A tower of posts, belt and leads stands above a measuring machine's ram, and users see it and could reach into it; this piece covers its front and two sides. With the underside of the tower's 12 mm top plate and the ram's axis as datum, that plate is 300 mm wide and reaches from 86 mm in front to 98 mm behind, with M4 threads in both side edges at 50 mm in front and 70 mm behind, 6 mm up. A stud rises to 24 mm, the next cover's upper edge lies 989 mm down, and a separate panel 300 mm wide, welded between this piece's sides before coating, closes back and top, its outer face 100 mm behind the axis. The carriage brakes at 2 m/s², our press brake takes 1250 mm, and 20 hoods a year are needed.

The hood rides at the highest point of a braking carriage, so its weight counts. In 1.5 mm 5052 aluminium it weighs about 2.8 kg; the same sheet in steel would weigh 8 kg.

It is one laser-cut sheet with two long bends, open at the back and top. As a U it comes off the press brake freely, which a closed box would not. The bends are 1018.5 mm long and fit the 1250 mm brake.

It goes over the top plate from above and is held by four screws in the plate's edges, through 4.5 mm holes. Inside it is 301 mm wide, and its front stands 0.5 mm clear of the plate. At 300 mm, the same as the plate, it would not slip on: 0.08 mm of powder on each inner face would make it 0.16 mm too tight. Now about 0.4 mm is left at each side and in front after coating. The closing panel's designer is asked to widen that panel from 300 to 301 mm and to bring its top 0.5 mm further forward, so that it meets the sides and the front for welding. It rises 30 mm above the datum, which leaves 4.5 mm over the stud under a 1.5 mm top panel. The lower edge stops 0.5 mm above the next cover, so the two never rub. The sides end flush with the closing panel's outer face. Cut edges are brushed before powder coating.

The part in FreeCAD (millimetres):

```python
"""Hood."""

import FreeCAD as App
import Part
from FreeCAD import Vector

END_T = 12
SHEET, BEND = 1.5, 2
HOOD_PLAY = 0.5  # to the top plate, at each side and in front; powder takes 0.08 of it
COVER_W = 300
COVER_FRONT = -86
TOWER_BACK = 98
SHOULDER_Z = 3036
HOOD_TOP = 4055
TOP_Z = 4025
CLEAR = {3: 3.4, 4: 4.5, 5: 5.5, 6: 6.6, 8: 9, 10: 11, 16: 17.5}
Y = Vector(0, 1, 0)


def rounded_block(x0, x1, half, z0, z1, r):
    """A block, centred in y, with its two upright edges at x0 rounded."""
    block = Part.makeBox(x1 - x0, 2 * half, z1 - z0, Vector(x0, -half, z0))
    edges = [e for e in block.Edges
             if abs(e.CenterOfMass.x - x0) < 1e-3 and abs(e.Length - (z1 - z0)) < 1e-3]
    return block.makeFillet(r, edges)


half, front, back = COVER_W / 2 + HOOD_PLAY + SHEET, COVER_FRONT - HOOD_PLAY - SHEET, TOWER_BACK + SHEET + 0.5
z0, z1 = SHOULDER_Z + 0.5 - TOP_Z, HOOD_TOP - TOP_Z

outside = rounded_block(front, back, half, z0, z1, BEND + SHEET)
inside = rounded_block(front + SHEET, back + 10, half - SHEET, z0 - 10, z1 + 10, BEND)

# Screw holes into the top plate's edge, through both sides
holes = [Part.makeCylinder(CLEAR[4] / 2, 2 * half + 2, Vector(x, -half - 1, END_T / 2), Y) for x in (-50, 70)]

result = outside.cut(inside).cut(holes)
Part.show(result)
```
